Two brackets hold a 9 kg spectrometer behind a rover's body, and this part is the left one's base against the flat tail. Take the lower inboard body thread as datum. The body has M5 threads at (0, 0), (61, 0), (0, 142) and (61, 142) mm, outboard and up. The bracket's upright rib, 10 mm thick, stands on the part's rear face, centred 24 mm outboard, with M5 threads in its edge 16 and 168 mm up. The body's side lies 92 mm outboard.

The mount must take 300 N downward, 80 mm behind the tail; half of it comes here, so 12 N m. Two a year, used in damp mines.

All neighbours are flat, so a flat plate is enough: 6 mm 6061-T6, 98 × 217 mm, cut by laser. It reaches from 17 mm below the lower screws to 200 mm above them, far enough to back the rib's upper screw.

The rib's screws come from the body side. Their holes are countersunk there, because a proud head would hold the plate off the tail. In 6 mm an M5 countersunk head still leaves about 3 mm of metal under it. The four body screws go in from behind, where they can be reached with the bracket already assembled.

The 12 N m pulls on the screws with only 12 / 0.142 = 85 N in all. Two long slots therefore take out metal beside the rib, and a 42 mm band stays solid behind it. Tumbling breaks the edges, since people lift the spectrometer here.

The part in OpenSCAD (millimetres):

```openscad
// Left back plate.
//
// x runs outboard from the body's middle, y up from the ground, and z from the plate's rear face toward the body.
// The datum, the lower inboard body thread, is at x = 143, y = 302; the face at z = 6 lies against the tail.

$fn = 96;
eps = 0.01;

BACK_X = [130, 228];
BACK_Z = [285, 502];
BACK_T = 6;
BACK_SLOTS = [[138, 152], [194, 214]];
BACK_SLOT_Z = [325, 428];
BACK_SCREWS = [for (x = [143, 204], z = [302, 444]) [x, z]];
GUSSET_X = 167;
GUSSET_SCREW_Z = [318, 470];
CLEAR = 5.5;  // M5
SUNK_HEAD = 11.2;  // ISO 10642 head, M5

module clearance(points, depth, sunk = false) {
    countersink = SUNK_HEAD + 0.2;
    for (p = points)
        translate([p[0], p[1], BACK_T]) {
            translate([0, 0, -depth - eps])
                cylinder(d = CLEAR, h = depth + 2 * eps);
            if (sunk)
                translate([0, 0, -countersink / 2])
                    cylinder(r1 = 0, r2 = countersink / 2 + eps, h = countersink / 2 + eps);
        }
}

module pane(xs, ys, corner) {
    translate([xs[0], ys[0]])
        offset(r = corner)
            offset(delta = -corner)
                square([xs[1] - xs[0], ys[1] - ys[0]]);
}

module back_plate_outline() {
    difference() {
        pane(BACK_X, BACK_Z, 3);
        for (xs = BACK_SLOTS)
            pane(xs, BACK_SLOT_Z, 3);
    }
}

difference() {
    linear_extrude(height = BACK_T)
        back_plate_outline();
    clearance(BACK_SCREWS, BACK_T);
    clearance([for (z = GUSSET_SCREW_Z) [GUSSET_X, z]], BACK_T, sunk = true);
}
```
